Each side of a robot's wrist has a round cover that holds a bearing of the tilt axis. The cover is open in the middle. Close it, and hold the bearing's outer ring in place.

Along the tilt axis, from the wrist's middle:
- Cover: bore 31 mm from 40.5 to 42.5, then thread M32 × 1 from 42.5 to its outer face at 49.
- Bearing: 26 mm outside, outer face at 41. Only its outer ring may be touched.
- Axle: turns with its nut, which is 15 mm across the corners. The end stands at 45.5.
- The bearing pushes outward with up to 1 kN.
- Grease must be put in here, through a port for an M6 plug with 3.5 mm of thread under a collar 8 mm across and 1.5 mm high.
- The cap should stand no more than 1 mm beyond the cover, because the wrist works close to the seam, among spatter.

Quantity: 2,000 a year, two per wrist.

One screwed cup can close the cover and clamp the ring. Its rim reaches in to 41 and is 30 mm outside and 22 mm inside, so it meets the outer ring on a band 1.4 mm wide between the chamfers. At 1 kN that is about 9 N/mm². The 22 mm hollow clears the turning nut and ends at 46, half a millimetre beyond the axle.

The floor is 3.5 mm thick, exactly the length of the plug's thread, and the grease port goes through its centre. The cap ends at 49.5, half a millimetre proud of the cover. The plug's collar sits on that face and keeps its tip off the axle, but it stands 2 mm beyond the cover, so measure the wrist's clearance at the seam from the plug.

A hexagon would stick out, so I drill two 2.5 mm holes for a pin spanner. They lie 25 mm apart, over the solid rim, and stay blind. Grease can't escape there.

The thread runs from 43 to 49.5 and carries 1 kN with ease. Free-cutting steel suits the fine pitch, and blackening adds no thickness to speak of.

The part in CadQuery (millimetres):

```python
"""Wrist cap. Screws into the cover and clamps the bearing's outer ring."""

import cadquery as cq

AXLE_BEARING = (10, 26, 8)
WRIST_CAP_D = 32
WRIST_CAP_FACE = 49.5
WRIST_CAP_THREAD = 43
AXLE_BEARING_Y = 33

start = AXLE_BEARING_Y + AXLE_BEARING[2]
lead = 0.3

head = (
    cq.Workplane("XY", origin=(0, 0, WRIST_CAP_THREAD))
    .circle(WRIST_CAP_D / 2)
    .extrude(WRIST_CAP_FACE - WRIST_CAP_THREAD)
    .edges("%CIRCLE")
    .chamfer(lead)
)
neck = (
    cq.Workplane("XY", origin=(0, 0, start))
    .circle((WRIST_CAP_D - 2) / 2)
    .extrude(WRIST_CAP_THREAD - start)
)
bore = (
    cq.Workplane("XY", origin=(0, 0, start))
    .circle(22 / 2)
    .extrude(WRIST_CAP_FACE - 3.5 - start)
)
part = head.union(neck).cut(bore).faces("<Z").edges().chamfer(lead)

face = cq.Workplane("XY", origin=(0, 0, WRIST_CAP_FACE))
part = part.copyWorkplane(face).circle(6 / 2).cutBlind(-3.5)  # grease port
part = (
    part.copyWorkplane(face)
    .polarArray(25 / 2, 0, 360, 2)
    .circle(2.5 / 2)
    .cutBlind(-2.5)  # for a pin spanner
)

result = part
```
